- Purpose: turn one finger of a robot hand about its knuckle pin, driven by a worm.
- Datum: the pin's axis, with x along it; x = 0 is at the worm's axis. Seen from +x with the finger upright, the worm lies left of the pin. The pin is 2.97 mm across.
- Worm: hardened steel, one start, right-hand, axis 9.9 mm from the pin, pitch diameter 6.6 mm, 7.8 mm over the thread and 5.1 mm at its root, axial pitch 1.885 mm, 25° flanks, thread 0.84 mm thick at the pitch line. Wanted backlash 0.03 mm.
- With the finger upright, the worm lies square to the finger's drive lug. The finger works from 5° to 86° of lean, away from the worm.
- Drive lug: 3.48 mm thick, 3.2 mm wide along x, inner end 3.2 mm from the pin axis; it thickens beyond 5.6 mm.
- Room along x: a wall at -2.8 mm, a moving link at 1.7 mm.
- Torque 1.7 N m, 1.9 peak; greased, indoors.
- Needed: 4,000 a year.

The centre distance leaves a pitch radius of 9.9 - 3.3 = 6.6 mm. At a pitch of 1.885 mm, module 0.6, that makes a 22-tooth wheel. I choose phosphor bronze because it runs well on hardened steel and beds in.

The room allows a face 4.3 mm wide, 0.1 mm clear at each side. The rim is throated to 2.7 mm radius so that it wraps the worm. The given thread is thin, so the teeth can be about 1.01 mm thick at the pitch line; that puts metal where the softer material needs it and leaves 0.03 mm of backlash.

Only about 143° of the toothing is kept, measured on the pitch circle. Beyond both ends of the travel some 28° or more remains, over one and a half teeth. The keyway is 3.5 mm wide with its floor 3.1 mm from the axis; at 1.9 N m the lug presses on it with about 80 MPa. A full wheel is turned and hobbed, then milled to this outline.

CAD program (CadQuery, mm):

```python
"""Worm sector. A throated wheel of hard-drawn bronze, which beds in on the worm. The rated torque is 260 N on 1.5 teeth: 600 MPa of contact, and 150 MPa at the root. The pin lies along Z, which is the brief's x."""

import math
import cadquery as cq

PIN_D = 3
MODULE, TEETH, PRESSURE_ANGLE, BACKLASH = 0.6, 22, 25, 0.03
THINNING = 0.1  # the steel thread is so much thinner than half a pitch, and the bronze tooth thicker by this less the backlash
SECTOR_X0, SECTOR_X1, SECTOR_FLAT, SECTOR_STEP = -2.7, 1.6, 3.3, 2.6  # along the pin, the sector fills the room between the wall and the link
WORM_D = 6.6
SECTOR_R = MODULE * TEETH / 2
SECTOR_RIM, THROAT_R, WORM_Y = SECTOR_R + 1.5 * MODULE, WORM_D / 2 - MODULE, -SECTOR_R - WORM_D / 2
KEY_HALF = 1.75
KEY_Z = 3.2
KEY_TOP = 5.2
LEAD = math.pi * MODULE


def root(f, lo, hi):
    for _ in range(50):
        mid = (lo + hi) / 2
        lo, hi = (mid, hi) if (f(mid) > 0) == (f(lo) > 0) else (lo, mid)
    return lo


def spaced(a, b, count):
    return [a + (b - a) * k / (count - 1) for k in range(count)]


FLANK = math.tan(math.radians(PRESSURE_ANGLE))


def tooth_gap(s):
    """The gap that the worm's thread rolls out of the wheel, s along Z from the worm's axis."""
    def flank(u, way):
        thread = lambda u: LEAD * math.atan2(s, u) / (2 * math.pi) + way * (LEAD / 4 + (BACKLASH - THINNING) / 2 - (math.hypot(s, u) - WORM_D / 2) * FLANK)
        x = -WORM_Y - u
        y = (x - SECTOR_R) * 0.002 / (thread(u + 0.001) - thread(u - 0.001))
        turn = (thread(u) - y) / SECTOR_R
        return cq.Vector(x * math.cos(turn) - y * math.sin(turn), x * math.sin(turn) + y * math.cos(turn), 0)
    reach = lambda r: math.sqrt(r * r - s * s)
    rim, foot, flanks = SECTOR_RIM + 0.15 - 0.3 / (1 + s * s), -WORM_Y - reach(WORM_D / 2 + 1.25 * MODULE), []
    for way in (-1, 1):
        outer = root(lambda u: flank(u, way).Length - rim, 1.5, WORM_D / 2)
        flanks.append([flank(u, way) for u in spaced(reach(WORM_D / 2 + MODULE), outer, 5)])
    low, high = flanks
    roof = (low[-1] + high[-1]) * 0.6
    return (
        cq.Workplane("XY", origin=(0, 0, s))
        .polyline([low[0].normalized() * foot, low[0]])
        .spline(low, parameters=[0, 1, 2, 3, 4])
        .polyline([low[-1], roof, high[-1]])
        .spline(high[::-1], parameters=[0, 1, 2, 3, 4])
        .polyline([high[0], high[0].normalized() * foot])
        .close()
        .val()
    )


def sector_outline():
    """What stays of the wheel: X points to the worm with the finger upright, and the keyway to -Y."""
    return (
        cq.Workplane("XY")
        .polyline([(8, -SECTOR_STEP), (4.4, -SECTOR_STEP), (4.4, -KEY_TOP), (KEY_HALF, -KEY_TOP), (KEY_HALF, 0.1 - KEY_Z), (-KEY_HALF, 0.1 - KEY_Z), (-KEY_HALF, -KEY_TOP),
                   (-SECTOR_FLAT, -KEY_TOP), (-SECTOR_FLAT, 8), (8, 8)])
        .close()
        .extrude(3, both=True)
        .edges(cq.selectors.NearestToPointSelector((4.4, -KEY_TOP, 0))).fillet(2.5)
        .edges(cq.selectors.NearestToPointSelector((-SECTOR_FLAT, -KEY_TOP, 0))).fillet(1.4)
    )


gap = cq.Solid.makeLoft([tooth_gap(s) for s in spaced(SECTOR_X0 - 0.05, SECTOR_X1 + 0.05, 9)])
gaps = cq.Workplane("XY").polarArray(0, 180 / TEETH, 360, TEETH).eachpoint(lambda loc: gap.moved(loc))

throat_z = math.sqrt(THROAT_R**2 - (-WORM_Y - SECTOR_RIM) ** 2)
sector = (
    cq.Workplane("XZ")
    .moveTo(0, SECTOR_X0)
    .lineTo(SECTOR_RIM, SECTOR_X0)
    .lineTo(SECTOR_RIM, -throat_z)
    .threePointArc((-WORM_Y - THROAT_R, 0), (SECTOR_RIM, throat_z))
    .lineTo(SECTOR_RIM, SECTOR_X1)
    .lineTo(0, SECTOR_X1)
    .close()
    .revolve(360, (0, 0, 0), (0, 1, 0))
    .cut(gaps)
    .intersect(sector_outline())
    .cut(cq.Workplane("XY").circle(PIN_D / 2).extrude(3, both=True))
)

result = sector
```
